Two cylinders of 16 mm bore, in a unit made 500 times a year, each need a piston that seals with a 12 x 2 mm O-ring. It screws onto a rod's M4 thread, 6 mm long, and clamps a separate guide ring that centres the rod in the bore to 0.025 mm a side. Its outer face meets either a cushion ring, 10 mm outside and 6.5 mm inside, or an 8 mm metal nose. Air at up to 8 bar pulls on the thread with 138 N. No air may leak along the thread, and the piston must be tightened from its outer face, with the rod held in a collet.

The guide ring does the centring, so the piston only has to seal and hold. I turn it from 6061-T6 bar, 15.8 mm across, which leaves 0.1 mm all round and keeps the aluminium off the bore. A groove in the middle, 12.6 mm at the root and 2.65 mm wide, squeezes the O-ring from 2 to 1.7 mm.

The M4 thread is blind. A through thread would be a leak path past the seal. At a length of 10 mm there is room for 7.2 mm of thread and the drill's point, with 1 mm of solid metal left at the end. The 138 N is a light load for 6 mm of engaged thread, even in aluminium.

A blind thread leaves nothing to grip from outside, so two 2 mm holes, 9 mm apart and 2 mm deep, take a pin spanner. They are drilled in a jig.

CAD program (CadQuery, mm):

```python
"""Piston."""

import math
import cadquery as cq

M4 = 4
M4_CORE = 3.3
DRILL_SPARE = 1.2


def pair(x, y):
    return [(-x, y), (x, y)]


SEAL_ROOT = 12.6
SEAL_W = 2.65
PISTON_D, PISTON_H, PISTON_THREAD = 15.8, 10, 7.2  # the thread is blind, so no air passes the seal by
SPANNER_HOLES, SPANNER_D, SPANNER_DEPTH = pair(4.5, 0), 2, 2
BREAK = 0.3  # chamfer on turned edges


def section(points):
    """Half the section of a round piece about z, through (diameter, z) points."""
    return cq.Workplane("XZ").polyline([(d / 2, z) for d, z in points]).close()


def blind_hole(d, thread, core):
    """A tapped hole up from z = 0, d across to the thread's depth and drilled on at the core size."""
    point = core / 2 * math.tan(math.radians(20))
    deep = thread + DRILL_SPARE
    profile = section([(0, 0), (0, deep + point), (core, deep), (core, thread), (d, thread), (d, 0)])
    return profile.revolve(360, (0, 0, 0), (0, 1, 0))


def seal_groove(d, z):
    return [(d, z), (SEAL_ROOT, z), (SEAL_ROOT, z + SEAL_W), (d, z + SEAL_W)]


piston = (
    section([(0, 0), (PISTON_D - 2 * BREAK, 0), (PISTON_D, BREAK), *seal_groove(PISTON_D, (PISTON_H - SEAL_W) / 2),
             (PISTON_D, PISTON_H - BREAK), (PISTON_D - 2 * BREAK, PISTON_H), (0, PISTON_H)])
    .revolve(360, (0, 0, 0), (0, 1, 0))
    .cut(blind_hole(M4, PISTON_THREAD, M4_CORE))
    .faces(">Z").workplane(origin=(0, 0, PISTON_H))
    .pushPoints(SPANNER_HOLES)  # a pin spanner tightens it, with the rod in a collet
    .hole(SPANNER_D, SPANNER_DEPTH)
)

result = piston
```
